Inside each driven wheel of a pool robot, a pinion turns an internal ring gear of 60 teeth, module 1.5, with its axis 32.25 mm from the wheel's. It sits on an 8 mm shaft with a flat 3 mm from the axis; the 1 mm step where the flat begins is the shaft's shoulder. The shaft ends 6.8 mm beyond this shoulder and is tapped M3 for a pan-head screw with a 9 mm washer, together 3.2 mm high. From that shoulder, the ring's teeth run from 2.2 to 12 mm, where the wheel's web closes the space. The pinion carries 0.57 N m steadily and 1.4 N m at peak, at about 206 rpm, in chlorinated water with some grit. The ring is moulded plastic, so the mesh needs about 0.5 mm of backlash. 20,000 are needed a year.

The centre distance settles the tooth count: 60 − 2 × 32.25/1.5 = 17. At 20,000 a year, pressing and sintering 316L stainless powder gives teeth, D-shaped bore and recess without cutting, and the steel survives pool water once resin has sealed its pores.

The teeth are 8 mm wide. At peak they carry 1.4/0.01275 = 110 N. Drawn without root fillets, a tooth is 2.1 mm thick at its root and 3.4 mm high, so with the load at its tip it bears about 6 × 110 × 3.4/(8 × 2.1²) = 64 MPa there, still below the 100 MPa or more at which sintered 316L yields. They are thinned by 0.25 mm, half of the backlash.

A 13 mm hub reaches back 2.2 mm to the shaft's shoulder, so the bore is 7 mm long. It ends 0.2 mm beyond the shaft, which lets the washer clamp the pinion and not the shaft's end. A 3.2 mm deep recess takes washer and screw head. Nothing then stands out of the end face, which stays 1.8 mm clear of the wheel's web.

The part in OpenSCAD (millimetres):

```openscad
// Pinion. The shaft's shoulder is at z = 7, and +z points to the wheel's web.
//
// SIDE (where z = 0), SHAFT_X and SHAFT_SHOULDER are distances from the robot's middle plane.

$fn = 96;
eps = 0.01;

SIDE = 150;
MODULE = 1.5;
BACKLASH = 0.5;
PINION_TEETH = 17;
PINION_Z = [9.2, 17.2];
SHAFT_D = 8;
SHAFT_FLAT = 3;
SHAFT_X = [107, 163.8];
SHAFT_SHOULDER = 157;

PINION_HUB = 13;
PINION_RECESS = 17;
SLIP = 0.06;
PINION_SEAT = SHAFT_X[1] - SIDE + 0.2;

function polar(r, degrees) = r * [cos(degrees), sin(degrees)];

// The centre of the circle through three points.
function centre(a, b, c) =
    let (u = b - a, v = c - a)
    a + [v.y * (u * u) - u.y * (v * v), u.x * (v * v) - v.x * (u * u)] / (2 * cross(u, v));

// Points on the arc from a through b to c, without c itself.
function arc(a, b, c, steps = 8) =
    let (
        m = centre(a, b, c),
        start = atan2(a.y - m.y, a.x - m.x),
        end = atan2(c.y - m.y, c.x - m.x),
        sweep = (end - start + 540) % 360 - 180
    )
    [for (i = [0 : steps - 1]) m + polar(norm(a - m), start + sweep * i / steps)];

// The involute's polar angle at radius r.
function roll(r, base) = let (a = acos(min(base / r, 1))) tan(a) * 180 / PI - a;

// The 8 mm shaft with its flat, which faces +x.
module d_hole(z0, z1, play = 0) {
    translate([0, 0, z0])
        linear_extrude(z1 - z0)
            difference() {
                circle(d = SHAFT_D + play);
                translate([SHAFT_FLAT + play / 2, -SHAFT_D])
                    square([SHAFT_D, 2 * SHAFT_D]);
            }
}

// The outline of involute teeth between two radii, one of them on +x, each thinner by backlash.
module gear(teeth, tip, root, backlash) {
    pitch = MODULE * teeth / 2;
    base = pitch * cos(20);
    middle = (root + tip) / 2;
    at_pitch = 90 / teeth - backlash / 2 / pitch * 180 / PI + roll(pitch, base);
    half_root = at_pitch - roll(root, base);
    half_middle = at_pitch - roll(middle, base);
    half_tip = at_pitch - roll(tip, base);

    polygon([
        for (k = [0 : teeth - 1])
            let (a = 360 * k / teeth)
            each concat(
                arc(polar(root, a - half_root), polar(middle, a - half_middle), polar(tip, a - half_tip)),
                arc(polar(tip, a - half_tip), polar(tip, a), polar(tip, a + half_tip)),
                arc(polar(tip, a + half_tip), polar(middle, a + half_middle), polar(root, a + half_root)),
                arc(polar(root, a + half_root), polar(root, a + 180 / teeth), polar(root, a + 360 / teeth - half_root))
            )
    ]);
}

module pinion_teeth(z0, z1) {
    r = MODULE * PINION_TEETH / 2;
    translate([0, 0, z0])
        linear_extrude(z1 - z0)
            gear(PINION_TEETH, r + MODULE, r - 1.25 * MODULE, BACKLASH / 2);
}

module pinion() {
    hub_z = SHAFT_SHOULDER - SIDE;
    difference() {
        union() {
            pinion_teeth(PINION_Z[0], PINION_Z[1]);
            translate([0, 0, hub_z])
                cylinder(d = PINION_HUB, h = PINION_Z[0] - hub_z + eps);
        }
        translate([0, 0, PINION_SEAT])
            cylinder(d = PINION_RECESS, h = PINION_Z[1] - PINION_SEAT + eps);
        d_hole(0, PINION_SEAT + eps, SLIP);
    }
}

pinion();
```
